On a robotic mower's control panel this button starts the machine. Heights are square to the panel, from the top of its rim.
1. It works through a 17.6 mm hole in the panel's plate, which lies between -4 and -2 mm.
2. It presses a sealed switch on the same axis. The switch's plunger is 6.8 mm across, its top is at -14.1 mm, and it moves 0.3 mm at 2.6 N.
3. A silicone hood covers the switch at -7.6 mm. On the axis it has a 2.9 mm hole in a collar, 5.5 mm across, that rises to -6.1 mm.
4. The flange of a lamp begins 13 mm from the axis. Two bosses under the plate begin 11.4 mm from it, and the hood's collars round them 10.3 mm; these collars also rise to -6.1 mm.
5. It must not stand above the rim, where it could be pressed by accident, and it must not fall out.
6. The hood has to stay tight to rain round whatever passes through it.
7. It lives in full sun.

A short stroke and a sealed switch far below the plate call for a cap with a long pin. Both are one ASA moulding, which keeps its colour in the sun.

The cap is 17 mm across, which leaves 0.3 mm all round in the hole, and its top is level with the rim. A 20 mm flange under the plate keeps it captive. The flange sits 0.4 mm below the plate, so the button rests on the switch and the plate never presses it. The flange also clears the lamp, which begins 3 mm further out. Pressed, it dips to -6.2 mm, just below the tops of the hood's collars round the bosses, and passes them by 0.3 mm.

The pin is 3.2 mm thick at its tip and ends at -14.1 mm, on the plunger. It stretches the hood's 2.9 mm hole and so seals it. The cap is hollow, which gives the hood's collar room and keeps the top at 2 mm, except in the middle. There the solid pin joins it, 3.6 mm thick, and a slight sink mark must be expected; it does not hinder the button.

CAD program (build123d, mm):

```python
"""Go button."""

import math
from build123d import *

DRAFT = 1
BEZEL_H = 4
GO_D = 17
GO_H = 0
PANEL_BOARD_Z = -20
GO_PLAY = 0.4
BUTTON_FLANGE = 1.5
BUTTON_PIN = 3.2
SWITCH_H = 4.3
BOARD = 1.6
HANGING = (Align.CENTER, Align.CENTER, Align.MAX)


def tan(degrees):
    return math.tan(math.radians(degrees))


def peg(d, z0, z1, at=(0, 0), draft=DRAFT):
    """A round boss or core pin: d across at its free end z1, and wider toward its root z0."""
    length = abs(z1 - z0)
    plane = Plane((*at, z0), x_dir=(1, 0, 0), z_dir=(0, 0, z1 - z0))
    return Solid.make_cone(d / 2 + length * tan(draft), d / 2, length, plane) if draft else Solid.make_cylinder(d / 2, length, plane)


d = GO_D
top = GO_H
round_edge = 1
play = GO_PLAY
switch_h = SWITCH_H

switch, flange = PANEL_BOARD_Z + BOARD + switch_h, -BEZEL_H - play
with BuildPart() as cap:
    with BuildSketch(Plane.XY.offset(flange)):
        Circle(d / 2)
    extrude(amount=top - flange, taper=DRAFT)
    fillet(cap.edges().group_by(Axis.Z)[-1], round_edge)
    with Locations((0, 0, flange)):
        Cylinder(d / 2 + 1.5, BUTTON_FLANGE, align=HANGING)
    add(peg(d - 4.4, flange - 2, top - 2), mode=Mode.SUBTRACT)
    add(peg(BUTTON_PIN, top - 1, switch))

result = cap.part
```
